A pantograph reduces the operator's hand movement 6:1 on its way to a wire bonder's table, and this is the arm that swings about its fixed pivot. At that pivot it turns on a ball bearing of 4 × 9 × 4 mm, whose inner ring is clamped on a boss; at 22 mm and 132 mm from there, on one line, it carries the pivots of two further links, each with the same bearing in the link and an M4 screw that clamps the inner ring between 0.5 mm shims. Those links run 5 mm above the boss, and a parallel link 14 mm wide on the arm's own level comes within 18 mm, axis to axis. The hand pushes with about 1 N against 6 N at the table, any play would blur the aim, and 200 arms are made a year.

The ratio is 132 / 22 = 6, so what matters is where the three holes lie. The arm is a flat bar cut by laser from S235, and a jig places the holes as they are reamed and tapped. Zinc goes on before that, so plating doesn't narrow the bearing's seat.

The plate is 4 mm thick, as wide as the bearing, and leaves 0.5 mm of air above and below in its 5 mm space. It is 14 mm wide with round ends. That leaves 2.5 mm round the seat, and 4 mm to the parallel link at its closest.

The seat is 8.99 mm, a light press fit for the 9 mm ring. The other two holes are M4 threads, so the screws that clamp the links' bearings need no nuts below.

Stiffness is ample: held at the pivot and at the 22 mm hole, the arm bends sideways under 1 N at its far end by 110² × 132 / (3 × 206,000 × 915) = 0.003 mm.

The part in CadQuery (millimetres):

```python
"""Anchor arm."""

import cadquery as cq

PRESS = 0.02  # seats of dowels are reamed so much under size, those of bearings half of it
FINE_RATIO = 6
PANTO_ARM = 132
PANTO_T = 4
PANTO_W = 14
PANTO_PIN = 4
PANTO_SHORT = PANTO_ARM / FINE_RATIO

BEARING = {624: (4, 6.9, 13, 5), 626: (6, 10.2, 19, 6), 684: (4, 5.6, 9, 4), 686: (6, 8.2, 13, 5)}
PANTO_SEAT = BEARING[684][2] - PRESS / 2
length = PANTO_ARM
seats = [0]
threads = [PANTO_SHORT, PANTO_ARM]

result = (
    cq.Workplane("XY")
    .pushPoints([(length / 2, 0)])
    .slot2D(length + PANTO_W, PANTO_W)
    .extrude(PANTO_T)
    .faces(">Z")
    .workplane(origin=(0, 0, 0))
    .pushPoints([(x, 0) for x in seats])
    .hole(PANTO_SEAT)
    .pushPoints([(x, 0) for x in threads])
    .hole(PANTO_PIN)
)
```
